This piece shuts the left end of a robot vacuum's brush tunnel, houses the brush's gears and is one of the two pivots on which the brush frame swings. Origin: roller axis at the tunnel's end face; x aft, z up, depth outward. The tunnel's outer radius is 23, with screw holes at (−14.5, 20.5) and (25.6, −10.8). The roller's drive gear runs in a 15 x 21 x 4 bearing, from depth −2 to 2. A cluster gear turns on a 2 x 14 mm pin, 17.6 from the axis at 56 degrees. The motor (10 mm pilot, two M2.5 holes 16 apart) sits inboard, 39.6 out on the same line. The gears fill the depth up to 12.4. The pivot's 4.4 mm seat is at (40, 14), depth 19 to 21, and takes 15 N. A chassis ledge at z −6, from x −32.5 forward, must stop the frame after it drops 1.5 degrees. The brush guard, which shuts the tunnel from below, has its top at z −14; ahead of x −18 it rises at 35 degrees, as far as x −31.5. Peak roller torque is 0.3 N m. Hair and dust; 100,000 yearly.

Bearing, pin and motor must keep their distances or the gears bind, so one ABS moulding holds all three. It is a tray 13 mm deep, open outward, with a 2 mm floor and 1.8 mm sides. The same floor spreads out as the tunnel's end wall.

The bearing's seat is 0.05 mm tight. As the bearing is thicker than the floor, its boss reaches 3 mm into the tunnel. The gear pin presses into a blind hole that leaves 1 mm of floor, so no dust gets in along it. Its far end must find support in the tray's lid. At peak the roller's gear puts 300/12 = 25 N on the pin, and the motor's pinion 25 x 5.6/16.8 = 8 N more the same way, 33 N in all.

The pivot is a 4.2 mm journal on a 7 mm stem, cored out from behind against sink marks. 15 N about 2 mm from its root gives some 4 MPa, and about 7 at the stem's foot, where a rib that ties it to the tray helps. A foot ahead of the tunnel, its underside level at z −4 as far as its tip at x −36, meets the ledge after 1.5 degrees: 75 mm ahead of the pivot, that is a drop of 2 mm. The cut that follows the guard's ramp ends where the guard does, at x −31.5. Carried on, it would also take the foot's underside ahead of x −32, up to z −2 at x −35, and the frame would drop about 2.2 degrees before it met the ledge's edge. The designer of the end plate, which has the same foot at the tunnel's other end, is asked to end the cut at x −31.5 there too.

CAD program (build123d, mm):

```python
"""Brush gear case. Its x and y are the brief's x and z; its z is the depth, outward."""

from math import atan2, cos, degrees, dist, radians, sin, tan
from build123d import *

THIN = 2.0
LIGHT = 1.8
DRAFT = 1.0
TALL_DRAFT = 0.6
LIGHT_COVE = 0.8
PLAY = 0.2
GRIP = 0.05
PIN_GRIP = 0.03
PILOT_D = 2.3
SMALL_BOSS_D = 5.2
SMALL_PILOT_D = 1.7
SMALL_CLEAR_D = 2.4
PIN_D, PIN_FLOOR, LAND = 2.0, 1.0, 2.0  # gear and roller pins, the wall that shuts their holes; the straight part of a moulded seat
LEAD_IN = 0.4
SIDES = LEFT, RIGHT = (-1, 1)
FLOOR_Z = 10
FLOOR_T = 3
FLOOR_TOP_Z = FLOOR_Z + FLOOR_T
PIN_BOSS_D = 4.6
BRUSH_MOTOR = dict(d=27.7, length=38, pilot=(10, 2.3), pitch=16, thread=2.5, shaft=2.3, flat=(8.4, 12.4), tail=0)  # 385 size
WELL_Y = (95, 140.5)
SEAT_Z = 33
ROLLER = (-12, 19)
HOOD_R, HOOD_Y, HOOD_Z = 21, 76, 5
BRUSH_PIVOT = (28, SEAT_Z)
BRUSH_PIVOT_D = 4.2
BRUSH_DROP = 1.5
BRUSH_MODULE, BRUSH_STAGES, BRUSH_ANGLE = 0.8, ((13, 42), (14, 30)), 56
BRUSH_CASE_R = (15.2, 20, 15)
BRUSH_CASE_DEPTH = 13
BRUSH_LEVELS = (2.4, 8.4)
BRUSH_BEARING = (15, 21, 4)
BLOCK = 11
BRUSH_RECESS = 3
HOOD_SCREWS = [(-26.5, 39.5), (13.6, 8.2)]
DUCT_X = 30
SKID_X = (-43.5, -30.5)
SKID_ANGLE = 35


def polar(r, angle, centre=(0, 0)):
    return centre[0] + r * cos(radians(angle)), centre[1] + r * sin(radians(angle))


def turn_about(point, centre, angle):
    return polar(dist(point, centre), degrees(atan2(point[1] - centre[1], point[0] - centre[0])) + angle, centre)


def lean(height, angle=TALL_DRAFT):
    return height * tan(radians(angle))


def outline(points):
    """A polygon; a third number rounds that corner."""
    with BuildSketch() as sketch:
        with BuildLine():
            Polyline([p[:2] for p in points], close=True)
        make_face()
        for x, y, r in (p for p in points if len(p) == 3 and p[2]):
            fillet(sketch.vertices().sort_by_distance((x, y, 0))[0], r)
    return sketch.sketch


def rect(x0, x1, y0, y1, r=0):
    (x0, x1), (y0, y1) = sorted((x0, x1)), sorted((y0, y1))
    return outline([(x0, y0, r), (x1, y0, r), (x1, y1, r), (x0, y1, r)])


def disc(r, *places):
    with BuildSketch() as sketch:
        with Locations(*(places or [(0, 0)])):
            Circle(r)
    return sketch.sketch


def slot(a, b, r):
    with BuildSketch() as sketch:
        SlotCenterPoint(((a[0] + b[0]) / 2, (a[1] + b[1]) / 2), b, 2 * r)
    return sketch.sketch


def feature(solids, mode):
    if mode == Mode.PRIVATE:
        return Part(solids)
    add(solids, mode=mode)


def prism(shape, z0, z1, taper=DRAFT, mode=Mode.ADD, plane=Plane.XY, edge=0):
    """Extrudes a sketch from z0 to z1. It narrows toward z1 by the taper, and edge rounds that end."""
    way, solids = plane.z_dir * (1 if z1 > z0 else -1), []
    for face in shape.faces():
        with BuildPart() as body:
            extrude(plane.offset(z0) * face, abs(z1 - z0), dir=way)
            if taper:
                draft([f for f in body.faces() if abs(f.normal_at().dot(way)) < 0.5], Plane(plane.offset(z0).origin, z_dir=way), taper)
            if edge:
                fillet(body.faces().sort_by(Axis((0, 0, 0), way))[-1].edges(), edge)
        solids += body.solids()
    return feature(solids, mode)


def turned(profile, places=((0, 0),), mode=Mode.ADD, plane=Plane.XY, arc=360):
    """Revolves a section of (radius, height) about an upright axis at each place."""
    with BuildPart() as body:
        revolve(Plane.XZ * (outline(profile) if isinstance(profile, list) else profile), Axis.Z, arc)
    return feature([plane.location * Pos(*p) * s for p in places for s in body.solids()], mode)


def posts(places, d, z0, z1, taper=DRAFT, mode=Mode.ADD, plane=Plane.XY):
    """Round bosses of diameter d at z0, narrowing toward z1."""
    return turned([(0, z0), (d / 2, z0), (d / 2 - lean(abs(z1 - z0), taper), z1), (0, z1)], places, mode, plane)


def holes(places, d, z0, z1, taper=0, plane=Plane.XY):
    posts(places, d, z0, z1, taper, Mode.SUBTRACT, plane)


def cut(shape, z0, z1, taper=0, plane=Plane.XY, edge=0):
    prism(shape, z0, z1, taper, Mode.SUBTRACT, plane, edge)


def pilots(places, mouth, floor, d=PILOT_D, plane=Plane.XY):
    """Cored holes for thread-forming screws, drafted, with a lead-in."""
    lead, flare = 0.4 if floor > mouth else -0.4, lean(abs(floor - mouth) / 2)
    turned([(0, mouth), (d / 2 + flare + 0.3, mouth), (d / 2 + flare, mouth + lead), (d / 2 - flare, floor), (0, floor)], places, Mode.SUBTRACT, plane)


def bores(places, d, mouth, floor, plane=Plane.XY):
    """Straight holes with a lead-in."""
    lead = LEAD_IN if floor > mouth else -LEAD_IN
    turned([(0, mouth), (d / 2 + LEAD_IN, mouth), (d / 2, mouth + lead), (d / 2, floor), (0, floor)], places, Mode.SUBTRACT, plane)


def coved(z, r):
    """Rounds the inside corners in which walls meet a floor or roof at height z."""
    walls = {e: f for f in faces() if abs(f.normal_at().Z) < 0.5 for e in f.edges()}
    floors = [f for f in faces().filter_by(Plane.XY) if abs(f.center().Z - z) < 0.01]
    fillet([e for f in floors for e in f.edges() if e in walls and (walls[e].center().Z - z) * f.normal_at().Z > 0], r)


def seat_side(r, shoulder, mouth, flare=1):
    """Section of a bearing's seat from its shoulder: a land, draft and a lead-in. A spigot has a flare of -1."""
    way, eased = (1 if mouth > shoulder else -1), r + flare * lean(abs(mouth - shoulder) - LAND, 2 * DRAFT)
    return [(r, shoulder), (r, shoulder + way * LAND), (eased, mouth - way * 0.3), (eased + flare * 0.3, mouth)]


BRUSH_SPANS = [BRUSH_MODULE * sum(stage) / 2 for stage in BRUSH_STAGES]
BRUSH_GEARS = [(0, 0), polar(BRUSH_SPANS[1], BRUSH_ANGLE), polar(sum(BRUSH_SPANS), BRUSH_ANGLE)]
BRUSH_COVER_SCREWS = [polar(BRUSH_CASE_R[0] + 1.6, 175), polar(BRUSH_CASE_R[1] + 1.6, -22, BRUSH_GEARS[1]), polar(BRUSH_CASE_R[2] + 1.6, 130, BRUSH_GEARS[2])]


def from_roller(point):
    return point[0] - ROLLER[0], point[1] - ROLLER[1]


def motor_holes(motor, centre, angle):
    return [polar(s * motor["pitch"] / 2, angle, centre) for s in SIDES]


def skid(lift=0.0, rear=DUCT_X + 10, front=SKID_X[0] - 5):
    """Section of the air under the brush guard and its front ramp, or under a surface lifted into its wall."""
    knee, z = SKID_X[1] + lift * tan(radians(SKID_ANGLE / 2)), HOOD_Z - THIN + lift
    return outline([(front, -FLOOR_Z), (rear, -FLOOR_Z), (rear, z), (knee, z), (front, z + (knee - front) * tan(radians(SKID_ANGLE)))])


def hood_end():
    """What both ends of the brush frame have: the wall that shuts the tunnel, the ribbed pivot and the foot that stops its drop."""
    pivot, low, r = from_roller(BRUSH_PIVOT), HOOD_Z - ROLLER[1], HOOD_R + THIN
    foot = from_roller(turn_about((ROLLER[0] - r - 12, FLOOR_TOP_Z), BRUSH_PIVOT, -BRUSH_DROP))[1]
    screws = [from_roller(p) for p in HOOD_SCREWS]
    wall = (disc(r) & rect(-r, r, 0, r)) + rect(-r, r + 5.4, low, 0) + disc(3.4, screws[0]) + slot((r - 8, 2), pivot, 4.2) + rect(-r - 13, 0, foot, foot + 5, 1)
    # the cut over the guard's ramp ends where the guard does, so that the foot stays level
    prism(wall - Pos(-ROLLER[0], -ROLLER[1]) * skid(THIN, ROLLER[0], SKID_X[0]), 0, THIN, 2 * DRAFT)
    posts([pivot], BRUSH_PIVOT_D, WELL_Y[0] + THIN - HOOD_Y, WELL_Y[0] - 0.8 - HOOD_Y, 0)
    posts([pivot], 7, WELL_Y[0] - 0.8 - HOOD_Y, THIN, -DRAFT)
    prism(slot((BLOCK - 2, 0), pivot, 0.9), THIN, BRUSH_CASE_DEPTH - 2)
    holes([pivot], 3.2, 0, WELL_Y[0] - 3 - HOOD_Y, DRAFT)
    holes(screws, SMALL_CLEAR_D, 0, THIN)


def brush_case_plan(inset=0.0):
    radii = [r - inset for r in BRUSH_CASE_R]
    return slot(BRUSH_GEARS[0], BRUSH_GEARS[2], radii[2]) + disc(radii[1], BRUSH_GEARS[1]) + disc(radii[0])


_, outside, width = BRUSH_BEARING
with BuildPart() as case:
    hood_end()
    prism(brush_case_plan() + disc(SMALL_BOSS_D / 2 + lean(BRUSH_CASE_DEPTH, DRAFT), *BRUSH_COVER_SCREWS), 0, BRUSH_CASE_DEPTH)
    cut(brush_case_plan(LIGHT), BRUSH_CASE_DEPTH, THIN, DRAFT, edge=LIGHT_COVE)
    posts([(0, 0)], outside + 4, 0, THIN - width - 1)
    coved(0, LIGHT_COVE)
    turned([(0, -width), (outside / 2 - 1, -width), (outside / 2 - 1, THIN - width), *seat_side((outside - GRIP) / 2, THIN - width, THIN), (0, THIN)],
           mode=Mode.SUBTRACT)
    posts([BRUSH_GEARS[1]], PIN_BOSS_D, THIN, BRUSH_LEVELS[0] + BRUSH_RECESS - PLAY)
    bores([BRUSH_GEARS[1]], PIN_D - PIN_GRIP, BRUSH_LEVELS[0] + BRUSH_RECESS - PLAY, PIN_FLOOR)
    holes([BRUSH_GEARS[2]], BRUSH_MOTOR["pilot"][0] + 0.1, 0, THIN)
    holes(motor_holes(BRUSH_MOTOR, BRUSH_GEARS[2], BRUSH_ANGLE + 90), BRUSH_MOTOR["thread"] + 0.3, 0, THIN)
    pilots(BRUSH_COVER_SCREWS, BRUSH_CASE_DEPTH, 3, SMALL_PILOT_D)

result = case.part
```
